Closing panel for the rear of a benchtop robot's base. It carries the mains inlet, the fan and the heater socket, and comes off for service.

Seen from the front; widths from the middle, heights from the bench.
- The base is 590 wide, from height 15 to 140. M5 threads in its side walls: ±283, heights 52 and 96.
- Between the side walls, the edges of the floor (heights 15 to 18) and of the deck (132 to 140) end 0.3 short of the panel's inner face.
- Mains inlet with fuse: body 27 x 31, ear screws M3 40 apart.
- Fan behind the panel: 60 x 60 x 25, screws M4 on a 50 square. Fingers must not reach the blades.
- Heater socket: 12 mm thread.
- An M4 earth stud must be pressed in, since mains voltage is behind the panel.
- Electronics stand close behind, so nothing but these fittings may project inward.
- People plug and unplug here by hand.
- 300 a year.

A flat sheet does this. I use 2 mm DC01 steel, laser-cut to 590 x 125 mm and powder coated. Steel takes the pressed earth stud well. The stud goes in before coating, with its thread and the lug's seat masked, since powder would insulate it. When a hand pushes a plug in, the 2 mm sheet rests on the edges of deck and floor. When a plug is pulled out with 50 N at the inlet, nothing backs the sheet between the side walls. The screws clamp its ends flat on them, 566 mm apart, so it bows outward by 2 to 3 mm, and at about 55 MPa it springs back. Laser cutting leaves sharp edges, and people touch them here, so outline, vents and all openings get a 0.3 mm chamfer on both faces before coating. Only the stud's hole stays sharp, since the steel at its rim must flow into the stud's groove.

The three fittings sit in one row at height 75: the heater socket at −55, the fan at +20 and the inlet at +115. The earth stud is at +72, height 90, between fan and inlet.

The fan blows through seven slots cut in the panel itself, which saves a separate guard. They are 4.5 mm high, too narrow for a finger, with 3 mm bars between them. Their lengths, 28 to 56 mm, follow the fan's circle and give about 1,340 mm² of open area.

Four M5 screws hold the panel, so taking it off opens the whole rear.

CAD program (CadQuery, mm):

```python
"""Rear panel."""

import cadquery as cq

BASE_HALF = 295
FOOT_H = 15
DECK_Z = 140
REAR_T = 2
SIDE_W = 24
INLET_PITCH = 40
FAN_PITCH = 50
INLET_X, FAN_X, HEAD_SOCKET_X, REAR_ROW, REAR_EARTH = 115, 20, -55, 75, (72, 90)
COLUMN_BOLTS = [(y, z) for y in (535, 594) for z in (52, 96)]
EDGE_BREAK = 0.3  # the chamfer on cut edges that a hand or a cable meets
CLEARANCE = {3: 3.4, 4: 4.5, 5: 5.5, 6: 6.6, 8: 9}
BOTH = (-1, 1)


def corners(dx, dy, x=0, y=0):
    """The four points of a dx by dy pattern about x, y."""
    return [(x + i * dx / 2, y + j * dy / 2) for i in BOTH for j in BOTH]


def window(at, w, h, radius):
    """A w by h block with rounded corners, as thick as the panel."""
    return cq.Workplane("XZ").center(*at).rect(w, h).extrude(-REAR_T).edges("|Y").fillet(radius)


REAR_SCREWS = [(s * (BASE_HALF - SIDE_W / 2), z) for s in BOTH for _, z in COLUMN_BOLTS[:2]]

openings = (
    cq.Workplane("XZ")
    .pushPoints(REAR_SCREWS)
    .circle(CLEARANCE[5] / 2)
    .pushPoints([(HEAD_SOCKET_X, REAR_ROW)])
    .circle(12.2 / 2)  # GX12
    .pushPoints(corners(FAN_PITCH, FAN_PITCH, FAN_X, REAR_ROW))
    .circle(CLEARANCE[4] / 2)
    .pushPoints([(INLET_X + s * INLET_PITCH / 2, REAR_ROW) for s in BOTH])
    .circle(CLEARANCE[3] / 2)
)
for k, length in enumerate((28, 44, 52, 56, 52, 44, 28)):
    openings = openings.pushPoints([(FAN_X, REAR_ROW + 7.5 * (k - 3))]).slot2D(length, 4.5)
openings = openings.extrude(-REAR_T)

part = (
    window((0, (FOOT_H + DECK_Z) / 2), 2 * BASE_HALF, DECK_Z - FOOT_H, 4)
    .cut(openings)
    .cut(window((INLET_X, REAR_ROW), 27.5, 31.5, 2))  # IEC 60320 C14 with fuse
)
part = part.faces("|Y").edges().chamfer(EDGE_BREAK)  # before the earth stud's hole, which stays sharp
part = part.cut(cq.Workplane("XZ").center(*REAR_EARTH).circle(4 / 2).extrude(-REAR_T))

result = part
```
